- This shaft takes the torque of a helical gear into a hollow worm, at 172 rpm and in both directions.
- Datum: the joint face between gear stage and worm box; z towards the gear.
- Worm: 19 mm bore with a 6 mm keyway, from z = -6 to a floor at z = -45. The shaft end follows IEC 80: 19 x 40 mm.
- Lip seal: 20 mm, at z = -3 to 4.
- Bearings: 20 mm bore at z = 6 to 18, and 15 mm bore at z = 45 to 56.
- Gear: 18 mm bore with a 6 mm keyway, at z = 20 to 36.
- Torque: 1.74 Nm x 8 = 13.9 Nm before losses. The teeth add 420 N across the shaft (390 N tangential and 150 N away from the pinion, at right angles) and 135 N along it, either way.
- It runs in oil, for 10,000 hours without service.
- 10,000 shafts a year.

Everything on this shaft is pushed on from one end or the other, so the diameters step down both ways from a 25 mm collar at z = 18 to 20. The collar stops the front bearing on one side and the gear on the other.

The stress is low. Beside the gear's keyway, 14.5 mm of the diameter is left, and 13.9 Nm makes about 23 MPa of shear there. C45 is strong enough without heat treatment, turned and with milled keyways. The seal's track is another matter: a lip needs at least 45 HRC under it, and untreated C45 has only about 200 HB. So the track must be induction-hardened to 50 to 55 HRC, at z = -3 to 4. The bearing seats and the seal's track are then ground. For this, each end has a 60° centre hole, 4 mm across, with a 2 mm pilot hole that keeps the centre's point free. Without these holes, the seats and the track would have no common axis to be ground on.

The gear's seat is 18.03 mm, a light press in an 18 mm bore. A 14 mm key carries the torque, and a circlip groove at z = 36 keeps the gear against the collar. The worm's end has a 28 mm key and slides, so that the two units can be pulled apart.

At z = 45 a step down to 15 mm stops the rear bearing.

The model, in OpenSCAD:

```openscad
// Gear shaft.

$fn = 96;

// bearing journals, m5
R15 = (15 + 0.01) / 2;
R20 = (20 + 0.01) / 2;
B6004 = [20, 42, 12];
SHAFT_80 = [19, 40, 6, 3.5, 2.8];
GEAR_AT = 20;
GEAR_LONG = 16;
GEAR_SEAT = 18;
FRONT_BEARING = 6;
REAR_BEARING = 45;
CLIP_18 = [17, 1.2, 1.3];

// A closed (r, z) profile revolved about z.
module turned(profile) {
    rotate_extrude() polygon(profile);
}

// All between the axis and an open (r, z) profile.
module rod(profile) {
    turned(concat([[0, profile[0][1]]], profile, [[0, profile[len(profile) - 1][1]]]));
}

module ring(inner, outer, z, long) {
    turned([[inner / 2, z], [outer / 2, z], [outer / 2, z + long], [inner / 2, z + long]]);
}

// For the lathe's and the grinder's centre: a 60 degree cone from z = 0 up, then its pilot hole.
module centre_hole() {
    turned([[0, -1], [2, -1], [2, 0], [1, 1.73], [1, 4], [0, 4.6]]);
}

// A round-ended keyway on +x.
module key_seat(floor, z, wide, long) {
    translate([floor, 0, z])
        rotate([90, 0, 90])
            linear_extrude(wide)
                hull()
                    for (side = [-1, 1])
                        translate([0, side * (long - wide) / 2]) circle(d = wide);
}

STUB_R = SHAFT_80[0] / 2;
SEAT_R = (GEAR_SEAT + 0.03) / 2;
GEAR_SHAFT_PROFILE = [
    [STUB_R - 0.5, -SHAFT_80[1]],
    [STUB_R, 0.5 - SHAFT_80[1]],
    [STUB_R, -5],
    [R20, -3.5],
    [R20, FRONT_BEARING + B6004[2]],
    [12.5, FRONT_BEARING + B6004[2]],
    [12.5, GEAR_AT],
    [SEAT_R, GEAR_AT],
    [SEAT_R, REAR_BEARING - 1],
    [SEAT_R - 0.3, REAR_BEARING],
    [R15, REAR_BEARING],
    [R15, 55.5],
    [7, 56]
];
// floor, middle, width, length
GEAR_SHAFT_KEYS = [
    [SHAFT_80[0] / 2 - SHAFT_80[3], -23, SHAFT_80[2], 28],
    [GEAR_SEAT / 2 - SHAFT_80[3], GEAR_AT + GEAR_LONG / 2, SHAFT_80[2], 14]
];

difference() {
    rod(GEAR_SHAFT_PROFILE);
    ring(CLIP_18[0], 30, GEAR_AT + GEAR_LONG, CLIP_18[2]);
    translate([0, 0, -SHAFT_80[1]]) centre_hole();
    translate([0, 0, 56]) rotate([180, 0, 0]) centre_hole();
    for (key = GEAR_SHAFT_KEYS)
        key_seat(key[0], key[1], key[2], key[3]);
}
```
